This is the moving valve part of a hand spray gun for deionised water at up to 5.5 bar. It must shut tight without metal in the water. Twelve a year.

Distances run backward from the valve seat, a flat plastic floor with a 5 mm outlet bore. The chamber is 8 in diameter to 25 back, and a 6 mm inlet enters its side 11 back. Behind the inlet the poppet carries an O-ring 4.5 x 1.8, which must stay in the chamber throughout the stroke.

Further back is a bore of 11, with its floor at 78. A spring of 10 outside and 7.2 inside stands on this floor; at its fitted length of 19 it pushes forward with 45 N. The lever's fork, with a gap of 5.4, straddles the poppet. Its rear face is at 56, and it pulls the poppet 3 mm back to open.

Poppet and spring go in from the rear, before the cap that holds the bore of 11 is screwed on. The lever's fork then comes in from below.

PTFE seals on a plain plastic seat without a separate washer and adds nothing to pure water. The poppet is turned from rod, seat end first, and fed out of the collet in three lengths because it is slender.

- **Head:** 6.4 in diameter, over the 5 mm outlet. Water pushes back with 0.55 x π/4 x (8² − 5²) = 17 N, which leaves 28 N of the spring's 45 before the O-ring's drag. On a ring of 12.5 mm² that is 2.2 MPa, four times the water's pressure.
- **Guide:** 7.9 in diameter and 12 long. At full stroke 6 mm of it still runs in the chamber.
- **O-ring groove:** 4.8 in diameter and 2.4 wide, 20 behind the seat. It squeezes the ring by 11%, and the ring stays in the bore when open.
- **Stem:** 5 in diameter, so the fork passes with 0.2 on each side.
- **Collar:** 10 in diameter and 3 thick. The fork pulls on its front and the spring pushes on its back.
- **Tail:** 6.6 in diameter, to centre the spring.

The model, in OpenSCAD:

```openscad
// Gun poppet. Its axis is x, which runs forward to the seat at x = 12; a place 20 behind the seat is at x = -8.

$fn = 96;

GUN_CHAMBER = 8;
GUN_SEAT_X = 12;
GUN_SEAL_X = -8;

guide = GUN_CHAMBER / 2 - 0.05;

// Half section as [radius, position along the axis]
module profile() {
    difference() {
        polygon([
            [0, GUN_SEAT_X], [3.2, GUN_SEAT_X], [3.2, GUN_SEAT_X - 4], [2.5, GUN_SEAT_X - 4],
            [2.5, -4], [guide, -4], [guide, -16], [2.5, -16],
            [2.5, -44], [5, -44], [5, -47], [3.3, -47], [3.3, -56], [0, -56]
        ]);
        // groove for O-ring 4.5 x 1.8, squeezed 11%
        translate([2.4, GUN_SEAL_X - 1.2])
            square([6 - 2.4, 2 * 1.2]);
    }
}

rotate([0, 90, 0])
    rotate_extrude()
        profile();
```
